Between the robot's tool flange and its gripper plate we need a distance piece, since valves and boxes hang on the plate's back. The plate's rear face is 130 mm from the flange's face.

The flange follows ISO 9409-1-80-6-M8: 100 mm across, a recess of 50 H7 that is 6 mm deep, six M8 threads on an 80 mm circle and one 8 mm locating pin on that circle, midway between two threads. The plate is 10 mm thick and has a 50 mm centre hole, the same six holes, and two 8 mm pin holes on the circle, at the flange pin's angle and opposite. Two 6.6 mm holes for M6 screws lie on the same circle, each 60 degrees clockwise from a pin hole as seen from the plate's front. Long screws go through from the plate into the flange.

The gripper should come off and go back without new teaching, and the piece should stay on the plate when it does. The wrist can put 900 N m of bending into it. Its mass counts against the payload. 800 a year.

Mass matters and the stress is low, so I take a thick aluminium tube, 98 mm outside and 40 mm inside, turned from 6061-T6. It weighs about 2.1 kg, where steel would weigh 6. At 900 N m the plain tube sees only 900,000 / 89,800 = 10 MPa. The wall is there to hold the screw circle.

At the flange a 5 mm spigot of 49.96 mm centres it in the recess, and one reamed hole takes the pin, which sets the angle. At the plate two reamed holes take pins that do the locating, so the spigot there is 49.6 mm and leaves play. A second tight fit would fight the pins.

The six 9 mm screw holes are 130 mm long. They are drilled from both ends and meet in the middle, which halves the depth over which a drill can wander. Two M6 threads in the front face keep the spacer on the plate when the long screws are out.

The model, in build123d:

```python
"""Gripper spacer."""

import math
from collections import namedtuple
from build123d import *

FLANGE_X = 175
MID = (0, 0)
LEAD_IN = 0.6
PLAY = 0.04
R18, R38 = 9.7, 16.7  # pipe threads R 1/8 and R 3/8
PITCH = {3: 0.5, 4: 0.7, 5: 0.8, 6: 1, 8: 1.25, 10: 1.5, 12: 1.75, 16: 2, 20: 2.5, 27: 2, R18: 0.9, R38: 1.35}
CLEAR = {3: 3.4, 4: 4.5, 5: 5.5, 6: 6.6, 8: 9, 10: 11, 12: 13.5, 16: 17.5}
SIDES = {"+X": ((1, 0, 0), (0, 1, 0)), "-X": ((-1, 0, 0), (0, 1, 0)), "+Y": ((0, 1, 0), (1, 0, 0)),
         "-Y": ((0, -1, 0), (1, 0, 0)), "+Z": ((0, 0, 1), (1, 0, 0)), "-Z": ((0, 0, -1), (1, 0, 0))}
Cut = namedtuple("Cut", "kind side top floor size at", defaults=[[MID]])
Bolts = namedtuple("Bolts", "side level size length grip at")


def polar(r, angles, centre=MID):
    return [(centre[0] + r * math.cos(math.radians(a)), centre[1] + r * math.sin(math.radians(a))) for a in angles]


def way(side):
    return 1 if side[0] == "+" else -1


def tapped(b):
    """The threads that these screws go into."""
    return Cut("tap", b.side, b.level - way(b.side) * b.grip, b.level - way(b.side) * (b.length + 2 * PITCH[b.size]), b.size, b.at)


FLANGE_D, FLANGE_RECESS, FLANGE_HOLES, FLANGE_PIN = 100, 50, polar(40, range(0, 360, 60)), polar(40, [90])
SPACER_PINS = polar(40, (90, 270))
TOOL_X, TOOL_THICK = 305, 10
SPACER_BOLTS = Bolts("+X", TOOL_X + TOOL_THICK, 6, 25, TOOL_THICK, polar(40, (30, 210)))  # they keep the spacer on the gripper


def spot(side, level, at=MID):
    return {"X": (level, at[0], at[1]), "Y": (at[0], level, at[1]), "Z": (at[0], at[1], level)}[side[1]]


def on(side, level, at=MID, turn=0):
    """A place whose z looks out of that side."""
    return Plane(spot(side, level, at), SIDES[side][1], SIDES[side][0]).location * Rot(0, 0, turn)


def outline(corners):
    """A face through corners (u, v, edge): a positive edge is a chamfer, a negative one a radius."""
    ends = []
    for before, here, after in zip(corners[-1:] + corners, corners, corners[1:] + corners[:1]):
        p, edge = Vector(here[:2]), here[2] if len(here) > 2 else 0
        a, b = (Vector(before[:2]) - p).normalized(), (Vector(after[:2]) - p).normalized()
        half = math.radians(a.get_angle(b)) / 2
        back = edge if edge >= 0 else -edge / math.tan(half)
        crown = p + (a + b).normalized() * (edge - edge / math.sin(half)) if edge < 0 else None
        ends.append((p + a * back, crown, p + b * back))
    edges = []
    for (start, crown, end), following in zip(ends, ends[1:] + ends[:1]):
        if (end - start).length > 1e-6:
            edges.append(Edge.make_line(start, end) if crown is None else Edge.make_three_point_arc(start, crown, end))
        if (following[0] - end).length > 1e-6:
            edges.append(Edge.make_line(end, following[0]))
    face = Face(Wire(edges))
    return face if face.normal_at().Z > 0 else -face


def half_section(profile):
    return outline([(d / 2, *rest) for d, *rest in profile])


def turned(profile, at=Location(), mode=Mode.ADD):
    """Revolves a profile of (diameter, z, edge) about the z of that place."""
    revolve(at * (Plane.XZ * half_section(profile)), Axis.Z.located(at), mode=mode)


def oblong(w, h, r=0, at=MID):
    return [(at[0] + u * w / 2, at[1] + v * h / 2, -r) for u, v in ((-1, -1), (1, -1), (1, 1), (-1, 1))]


def cutter(c):
    """The room that a machined feature takes, below z = 0."""
    deep = abs(c.top - c.floor)
    if c.kind == "spigot":
        profile = [(c.size[0] - 2 * LEAD_IN, 0), (c.size[1], 0), (c.size[1], -deep), (c.size[0], -deep), (c.size[0], -LEAD_IN)]
    elif isinstance(c.size, tuple):
        return Solid.extrude(outline(oblong(*c.size)), (0, 0, -deep))
    elif c.kind == "fit":
        profile = [(0, 0), (c.size + 2 * LEAD_IN, 0), (c.size, -LEAD_IN), (c.size, -deep), (0, -deep)]
    elif c.kind in ("tap", "port"):
        core = c.size - PITCH[c.size]
        thread, drilled = (deep, deep + 2 * PITCH[c.size]) if c.kind == "tap" else (port_depth(c.size), deep)
        profile = [(0, 0), (c.size, 0), (c.size, -thread), (core, -thread), (core, -drilled), (0, -drilled)]
    else:
        profile = [(0, 0), (c.size, 0), (c.size, -deep), (0, -deep)]
    return Solid.revolve(Plane.XZ * half_section(profile), 360, Axis.Z)


def plug_length(d):
    return 7 if d == R18 else 10


def port_depth(d):
    return plug_length(d) + math.ceil(1.6 * PITCH[d])


def machined(cuts):
    add([on(c.side, c.top, at) * cutter(c) for c in cuts for at in c.at], mode=Mode.SUBTRACT, clean=False)


C = LEAD_IN
SPACER = TOOL_X - FLANGE_X
SPACER_PROFILE = [(40, -5, C), (FLANGE_RECESS - PLAY, -5, C), (FLANGE_RECESS - PLAY, 0), (FLANGE_D - 2, 0, 1), (FLANGE_D - 2, SPACER, 1), (FLANGE_RECESS - 0.4, SPACER),
                  (FLANGE_RECESS - 0.4, SPACER + 5, C), (40, SPACER + 5, C)]
SPACER_CUTS = [Cut("drill", "+Z", SPACER, SPACER / 2, CLEAR[8], FLANGE_HOLES), Cut("drill", "-Z", 0, SPACER / 2 + 1, CLEAR[8], FLANGE_HOLES), Cut("ream", "-Z", 0, 13, 8, FLANGE_PIN),
               Cut("ream", "+Z", SPACER, SPACER - 10, 8, SPACER_PINS), tapped(SPACER_BOLTS._replace(side="+Z", level=SPACER + TOOL_THICK))]
profile = SPACER_PROFILE
cuts = SPACER_CUTS

with BuildPart() as piece:
    turned(profile)
    if cuts:
        machined(cuts)

result = piece.part
```
